A crane's stick is a tapered welded box, and this is one of its long side walls. Take the elbow pin as origin, with x toward the tip. The wall starts at x = 150 mm, butt-welded to the heel's wall. It fits between a top plate whose inner face falls from y = 280 there to 68 at x = 2,995, and a bottom plate whose inner face goes from −30 to −50. Both plates are 190 wide and 8 thick, and end at x = 2,995. Tubes of 80 mm for two pins pass through at (2,855, 15) and (3,050, 0). Separate 8 mm doublers will cover part of the outside up to x = 350, and nearly all of it from 2,600 on. Lifting bends the box with 44 kN m at x = 350. Make 80 a year.

Bending is mostly the top and bottom plates' work; the walls keep them apart and carry the shear. So 6 mm S355 is enough. At its deepest, 310 mm, the wall is 52 times as high as thick, which stays flat without stiffeners along it. With the plates, the box bears 44 kN m at x = 350 with about 71 MPa.

The depth falls to 118 mm at the tip because the bending does too, and a lighter tip leaves more for the load.

Past the ends of the top and bottom plates, the wall runs on to a round nose of 55 mm radius about the last pin. That leaves only some 15 mm round the tube's hole, which is acceptable because the doubler covers it.

It is laser-cut in one length of 2,955 mm, with both 80.8 mm holes in the same cut, so no butt weld lies between the two tubes.

The part in CadQuery (millimetres):

```python
"""Stick side."""

import math
import cadquery as cq

STICK = 3050
ROCKER_PIN = (2855, 15)
SMALL_TUBE = 80  # tilt cylinder, linkage
SEAM, BOSS_PLAY = 0.1, 0.8  # fit-up gap of curved seams; oversize of a boss's hole
STICK_TOP = [(-445, 332), (2995, 76)]
STICK_BOTTOM = [(75, -38), (2995, -58)]
STICK_FLANGE_T = 8
STICK_WEB_T = 6
STICK_SPLICE = 150
TIP_R = 55


def polar(radius, angle, about=(0, 0)):
    return about[0] + radius * math.cos(math.radians(angle)), about[1] + radius * math.sin(math.radians(angle))


def heading(a, b):
    return math.degrees(math.atan2(b[1] - a[1], b[0] - a[0]))


def shifted(line, by):
    """The line moved to its left."""
    return [polar(by, heading(*line) + 90, point) for point in line]


def on(line, x):
    a, b = line
    return x, a[1] + (b[1] - a[1]) * (x - a[0]) / (b[0] - a[0])


def touch(point, side):
    """Where a line from the point touches the tip's arc: side -1 below, 1 above."""
    tip = (STICK, 0)
    angle = math.degrees(math.acos(TIP_R / math.dist(tip, point)))
    return polar(TIP_R, heading(tip, point) - side * angle, tip)


STICK_ROOF, STICK_FLOOR = shifted(STICK_TOP, -STICK_FLANGE_T - SEAM), shifted(STICK_BOTTOM, STICK_FLANGE_T + SEAM)

end = STICK_TOP[-1][0] + 5
floor_end, roof_end = on(STICK_FLOOR, end), on(STICK_ROOF, end)

# a boss rests on its hole's lower edge
boss_holes = [(x, y + BOSS_PLAY / 2 - SEAM / 2) for x, y in (ROCKER_PIN, (STICK, 0))]

side = (
    cq.Workplane("XY")
    .moveTo(*on(STICK_FLOOR, STICK_SPLICE))
    .lineTo(*floor_end)
    .lineTo(*touch(floor_end, -1))
    .threePointArc((STICK + TIP_R, 0), touch(roof_end, 1))
    .lineTo(*roof_end)
    .lineTo(*on(STICK_ROOF, STICK_SPLICE))
    .close()
    .pushPoints(boss_holes)
    .circle((SMALL_TUBE + BOSS_PLAY) / 2)
    .extrude(STICK_WEB_T)
)

result = side
```
